Rain and wash water must not creep under the cover of a drone's electronics bay. The cover's rim is a hexagon with rounded corners, 1.9 thick at its edge, with its outer face 139.5 from the centre to each flat. It faces a flat shelf whose edge lies 139.9 from the centre; inside the shelf, three locating pads reach out to 137.3. Three radial screws fix the cover's height and leave a gap of 2.2 between rim and shelf. The cover is a light plastic shell that mustn't be bowed by the seal. It comes off for service, and 400 machines are built a year.

The screws set the gap, so the seal must be soft enough to follow it and not push the cover up. Closed-cell foam does that and takes up no water.

- At 3 thick it is squeezed to 2.2, or 27 percent. That leaves some compression where the thin rim is uneven.
- The band runs from 137.3 to 140.5 from the centre, 3.2 wide. The rim covers 137.6 to 139.5, so it lands on foam with 0.3 to spare inside and 1.0 outside.
- The inner edge just meets the three pads, which centre the gasket while the cover is lowered.
- Corners are concentric, 41 outside and 37.8 inside, so the band keeps its width.

One closed ring has no joints to leak. It is cut from sheet with a steel-rule die, which needs little tooling.

CAD program (build123d, mm):

```python
"""Canopy gasket."""

import math
from build123d import *

SHELL_FLAT = 140.5
SHELL_CORNER = 41
CANOPY_BOSS = 137.2
GASKET_FLATS = (SHELL_FLAT, CANOPY_BOSS + 0.1)
GASKET_T = 3
CUT = Mode.SUBTRACT


def polar(r, degrees):
    return r * math.cos(math.radians(degrees)), r * math.sin(math.radians(degrees))


def ring_of(r, count, first=0):
    return [polar(r, first + 360 * k / count) for k in range(count)]


def outline(points, plane=Plane.XY, radius=0):
    with BuildSketch(mode=Mode.PRIVATE) as sketch:
        with BuildLine():
            Polyline(*points, close=True)
        make_face()
        if radius:
            fillet(sketch.vertices(), radius)
    return plane * sketch.sketch


def hexagon(flat, corner, z=0):
    """A hexagon with rounded corners, two of them toward +y and -y; flat is from the centre to each side."""
    return outline(ring_of(flat / math.cos(math.radians(30)), 6, 30), Plane.XY.offset(z), corner)


with BuildPart() as gasket:
    for flat, mode in zip(GASKET_FLATS, (Mode.ADD, CUT)):
        extrude(hexagon(flat, flat - SHELL_FLAT + SHELL_CORNER), GASKET_T, mode=mode)

result = gasket.part
```
